- A small valve stem in a pipette controller: a tilting lever lifts it, a spring shuts it, and an O-ring on it slides over a metering notch. 100,000 a year.
- Heights run along the stem's axis from the lever's middle.
- Lever: acetal blade, face at 2.5 at rest. It tilts by 9° about a pivot 9 mm to the side and lifts the stem by 1.4 mm. At rest they must not touch.
- Guide port: 3.6 mm, up to the seat's floor at 9.
- Seat bore: 5.7 mm, from 9 to 12.6, then widening to 6.6 mm.
- O-ring: 3 × 1.5, sliding, with its middle at 10.6 when shut, because the notch starts at 10.7.
- Spring: 5.5 mm outside, 4.3 mm inside, foot at 12.4; 6.9 N shut, 8.8 N open.
- Greased; rinsed with water or ethanol.

The ring's position decides when the first drop flows, so a hard stop sets it. A 4.7 mm collar rests on the seat's floor at 9, and the groove from 9.8 to 11.4 puts the ring's middle at 10.6. The groove's root is 3.1 mm. That leaves 1.3 mm for the 1.5 mm cord, a squeeze of 13%, enough to seal and still slide.

The 3.4 mm stem is guided in the port and ends at 2.65, 0.15 mm short of the blade, so the valve can close fully. Its end is a crown of 8 mm radius, because a flat end would dig its edge into the tilted acetal. With about 9.5 N, from the spring and the ring's drag, the contact pressure is some 66 MPa. A 4 mm radius would raise it 1.6 times, to about 105 MPa, where acetal starts to yield.

A 5.5 mm head carries the spring, and a 4 mm tail centres it. I turn the part from free-cutting 303 bar in one chucking, so the groove has no seam and runs true to the stem.

The model, in build123d:

```python
"""Poppet."""

from math import sqrt
from build123d import *

SEAT_R = 2.85
PORT_R = 1.8
SEAT = 9
CROWN_R, STEM_R, COLLAR_R, ROOT_R, HEAD_R, TAIL_R = 8, PORT_R - 0.1, 2.35, 1.55, SEAT_R - 0.1, 2
COLLAR, HEAD, SPRING_FOOT, TAIL = SEAT + 0.8, SEAT + 2.4, SEAT + 3.4, SEAT + 5.4
BLADE_H = 5
STEM_PLAY = 0.15  # gap to the lever's blade at rest, lets the valve close
CROWN = BLADE_H / 2 + STEM_PLAY
CROWN_H = CROWN_R - sqrt(CROWN_R ** 2 - STEM_R ** 2)

# A crowned stem, a collar that rests on the seat's floor, the seat ring's groove, a head, and a tail in the spring
with BuildPart() as poppet:
    with BuildSketch(Plane.XZ):
        with BuildLine():
            crown = TangentArc((0, CROWN), (STEM_R, CROWN + CROWN_H), tangent=(1, 0))
            Polyline(crown @ 1, (STEM_R, SEAT), (COLLAR_R, SEAT), (COLLAR_R, COLLAR), (ROOT_R, COLLAR), (ROOT_R, HEAD),
                     (HEAD_R, HEAD), (HEAD_R, SPRING_FOOT), (TAIL_R, SPRING_FOOT), (TAIL_R, TAIL), (0, TAIL), crown @ 0)
        make_face()
    revolve()

result = poppet.part
```
